Both hand levers on the breaker's front work the mechanism through a short crank on the inner end of their shaft. One design should serve the charging lever and the control lever, which makes 3,000 a year.

From the shaft's axis:
- The shaft's seat is 11.74 mm across and 6 mm long, with two flats 8.94 mm apart that face along the crank. The shaft is pushed in from outside, by hand, with the crank already in the box.
- A 10.03 mm post stands 22 mm out and must sit fast.
- On the charging side the crank itself meets the stops: two round heads, 10 mm across. At each end of the stroke a head's centre lies 23 mm along the crank and 14 mm to its side.

The control lever can put about 2,000 N on the post: 300 N on its ring, 115 mm out, is 34.5 N m, and the link that ends its travel then acts on the post 17.5 mm from the shaft's axis. Worse for the shaft's seat is a 300 N pull on the charging lever's ring, 160 mm out, against a stop: 48 N m. The box is vented and stands outdoors.

Two flats carry the torque and still let the shaft slide in by hand: the hole is 11.8 mm with flats 9 mm apart, 0.06 mm over the shaft. They also decide the material. With 48 N m on flats 7.6 mm wide and 6 mm long, the pressure at their edges reaches about 48,000/58 = 830 MPa. S235 would be crushed there, so the crank is cut from quenched and tempered 42CrMo4 plate.

It is 6 mm thick, as long as the shaft's seat. The hub's radius is 11 mm, which leaves 5.1 mm round the hole. The outer end has a radius of 9 mm, because a stop's head reaches to 14 - 5 = 9 mm from the crank's centre line. The post's hole is 10 mm, for a light press fit.

The outline is flat and the same for both levers, so laser cutting does it without a press tool. The shaft's hole is then broached and the post's hole reamed. The crank is zinc-plated.

The model, in CadQuery:

```python
"""Small crank."""

import cadquery as cq
from math import acos, cos, degrees, radians, sin


def polar(r, angle, at=(0, 0)):
    return (at[0] + r * cos(radians(angle)), at[1] + r * sin(radians(angle)))


CRANK_SEAT = (11.8, 9)
SMALL_CRANK = 22
SMALL_CRANK_T = 6


def arm(ra, rb, length, thickness):
    """Two round ends and the straight flanks between them, along x."""
    b, flank = (length, 0), degrees(acos((ra - rb) / length))
    return (
        cq.Workplane("XY")
        .moveTo(*polar(ra, flank))
        .threePointArc(polar(ra, 180), polar(ra, -flank))
        .lineTo(*polar(rb, -flank, b))
        .threePointArc(polar(rb, 0, b), polar(rb, flank, b))
        .close()
        .extrude(thickness)
    )


def two_flats(d, across, thickness):
    """A round with two flats that face along x."""
    flats = cq.Workplane("XY").rect(across, 2 * d).extrude(thickness)
    return cq.Workplane("XY").circle(d / 2).extrude(thickness).intersect(flats)


crank = (
    arm(11, 9, SMALL_CRANK, SMALL_CRANK_T)
    .cut(two_flats(*CRANK_SEAT, SMALL_CRANK_T))
    .pushPoints([(SMALL_CRANK, 0)])
    .circle(10 / 2)
    .cutThruAll()
)

result = crank
```
